Needed: the driven wheel of a Geneva drive that turns a 30-pocket tool carousel. Each turn of a crank must move the carousel on by 12 degrees, and lock it for the rest of the turn.

Datum: the carousel's axis and the hub's rear face.
- Hub: four M10 threads on a 142 mm circle. With the carousel locked and pocket 1 lowest, one of them points at the crank's axis.
- Crank axis 210 mm from the carousel's. It carries a 12 mm pin at 21.95 mm radius and, on its own axis, a half-round lock of 11 mm radius. The crank's disc starts 21 mm behind the hub; pin and lock end 1 mm behind it.
- A fixed axle, 72 mm in diameter, passes through. Its 196 mm flange starts 28 mm behind the hub.
- Unevenly loaded, the carousel resists with 478 N m.
- Locked, a pocket at 510 mm radius may move 0.3 mm to either side.
- One pocket a second, for the machine's life.
- 40 a year.

Thirty slots and thirty lock seats alternate round a 417 mm wheel. At mid-stroke the pin works at 188 mm radius and pushes with 478 / 0.188 = 2,540 N. It bears on 19 mm of the 20 mm face, so the contact pressure is 0.418 x √(2,540 x 210,000 / (19 x 6)) = 904 N/mm². Soft steel would wear, so the wheel is heat-treated 42CrMo4, nitrided after milling.

The slots are 12.2 mm wide and end 0.6 mm beyond the pin's deepest point. The seats have 11.1 mm radius. Their 0.1 mm of play becomes 0.1 x 510 / 210 = 0.24 mm at a pocket.

The M10 heads are sunk 11 mm. The axle's flange is only 8 mm behind the wheel, and heads 10 mm high would strike it.

The blank is laser-cut. Bore, slots and seats are then milled in one set-up, so that their spacing is true to the bore. Six 9 mm holes take the fixture's screws.

M10 screws in 11 mm holes would let the wheel sit 0.5 mm off, and the lock, with 0.1 mm of play, would jam in the seats. So two dowels, 10 mm thick and 40 mm long, centre it on the hub, opposite each other on the 142 mm circle and midway between screws. Their holes in the wheel are reamed in the set-up of its slots, and masked from the nitriding, which would tighten them. The hub's designer is asked for two holes to match, reamed true to its bearings and 23 mm deep. With the carousel locked and pocket 1 lowest, one of them lies 45 degrees below the line to the crank's axis. The dowels are pressed 20 mm into the hub and end flush with the wheel's rear face, clear of the axle's flange. They also keep the wheel from going on a quarter turn out, which would stop every pocket 6 degrees off.

The model, in CadQuery:

```python
"""Index wheel.

z = 0 is the wheel's rear face, where the screw heads are sunk; the hub's rear face lies on z = 20.
With the carousel locked and pocket 1 lowest, +Y points at the crank's axis and +X down.
"""

import math
import cadquery as cq

POCKETS = 30
INDEX_CENTRES = 210
INDEX_WHEEL_R = 208.5
INDEX_WHEEL_BORE = 100
INDEX_FACE = 20
INDEX_PIN_D = 12
INDEX_LOCK_R = 11
INDEX_PLAY = 0.1
CRANK_R = INDEX_CENTRES * math.sin(math.pi / POCKETS)

half = INDEX_PIN_D / 2 + INDEX_PLAY
slot_start = INDEX_CENTRES - CRANK_R - half - 0.5
slot_end = INDEX_WHEEL_R + 2 * half

locks = (
    cq.Workplane("XY")
    .polarArray(INDEX_CENTRES, 90, 360, POCKETS)
    .circle(INDEX_LOCK_R + INDEX_PLAY)
    .extrude(INDEX_FACE)
)
slots = (
    cq.Workplane("XY")
    .polarArray((slot_start + slot_end) / 2, 90 + 180 / POCKETS, 360, POCKETS)
    .slot2D(slot_end - slot_start, 2 * half)
    .extrude(INDEX_FACE)
)

wheel = (
    cq.Workplane("XY")
    .circle(INDEX_WHEEL_R)
    .circle(INDEX_WHEEL_BORE / 2)
    .extrude(INDEX_FACE)
    .cut(locks)
    .cut(slots)
)
wheel = wheel.faces(">Z").workplane().polarArray(330 / 2, 0, 360, 6).hole(9)  # for the fixture's screws
wheel = wheel.faces(">Z").workplane().polarArray(142 / 2, 45, 360, 2).hole(10)  # reamed for the dowels
wheel = wheel.faces("<Z").workplane().polarArray(142 / 2, 0, 360, 4).cboreHole(11, 18, 11)

result = wheel
```
